Eleven gears in each tape robot turn on short fixed axles, and one design should serve them all: 22,000 a year.

Each gear is plastic, 5.5 mm long, with a 2.6 mm bore, and needs 0.2 mm of end play. The fitter mustn't have to set that play. The axle stands in a boss with a 1.98 mm hole at least 5 mm deep; some bosses are aluminium, some plastic. Measured from the boss face, the tightest place has the library's floor at 6.8 mm, and the axle must stay clear of it.

The worst load is 31 N sideways, 4.4 mm from the boss face. The fastest gear turns at 2,500 rpm. All run in grease, indoors, and the axle must never work loose.

End play that sets itself calls for a shoulder. The journal is 2.5 across and 5.7 long, and steps down to a 2 mm spigot. Pressed home until the step meets the boss, it leaves a 5.5 mm gear exactly 0.2.

A head, 4.5 by 0.6, keeps the gear on. It ends 6.3 from the boss, 0.5 clear of the floor. The spigot is 4.8 long, so it bottoms in no boss. To grip metal and plastic alike it has a straight knurl of 24 crests, rolled to 2.08 over them, from 1 mm below the step to the lead-in. A plain spigot would be only 0.02 over the hole, which a moulded boss's tolerance can use up; the crests are 0.1 over it. The millimetre left plain keeps the knurl's notches away from the step.

The weakest section is the spigot at the step: 31 x 4.4 = 136 N mm over 0.785 mm³ gives 174 MPa. Cold-worked stainless has more than twice that in hand.

At 22,000 a year, heading from wire beats turning: one blow extrudes the spigot, the next forms the head, flat dies then roll the knurl, and there are no chips.

CAD program (build123d, mm):

```python
"""Gear pin. Pressed home against its shoulder, it leaves the gear its end play.

z = 0 is the underside of the head; the spigot points up, and the boss face lies at z = JOURNAL_L.
"""

from build123d import *

LEAD_IN = 0.3
FACE = 2.5
STEP = 3
END_PLAY = 0.1
GEAR_H = FACE + STEP
PIN_D = 2
PIN_L = 10.5
PIN_HEAD_D = 4.5
PIN_HEAD_H = 0.6
JOURNAL_D, JOURNAL_L = 2.5, GEAR_H + 2 * END_PLAY
KNURL_D, KNURL_N = 2.08, 24  # over the crests, for a hole of 1.98
KNURL_Z = (JOURNAL_L + 1, PIN_L - 0.5)  # plain next to the step, and ends at the lead-in


def outline(*points):
    with BuildSketch() as sketch:
        Polygon(*points, align=None)
    return sketch.sketch


def crests(d, count):
    """A straight knurl's crests: the corners of squares turned about the axis."""
    with BuildSketch() as sketch:
        with PolarLocations(0, count // 4, angular_range=90):
            RegularPolygon(d / 2, 4)
    return sketch.sketch


def spin(*points, mode=Mode.ADD, at=(Location(),)):
    """Revolves a profile of (radius, z) about z."""
    solid = revolve(Plane.XZ * outline(*points), Axis.Z, mode=Mode.PRIVATE)
    add([place * solid for place in at], mode=mode)


GEAR_PIN_PROFILE = [(0, -PIN_HEAD_H), (PIN_HEAD_D / 2 - 0.2, -PIN_HEAD_H), (PIN_HEAD_D / 2, 0.2 - PIN_HEAD_H), (PIN_HEAD_D / 2, 0), (JOURNAL_D / 2, 0),
                    (JOURNAL_D / 2, JOURNAL_L), (PIN_D / 2, JOURNAL_L), (PIN_D / 2, PIN_L - 0.5), (PIN_D / 2 - LEAD_IN, PIN_L), (0, PIN_L)]

with BuildPart() as pin:
    spin(*GEAR_PIN_PROFILE)
    extrude(Plane.XY.offset(KNURL_Z[0]) * crests(KNURL_D, KNURL_N), KNURL_Z[1] - KNURL_Z[0])

result = pin.part
```
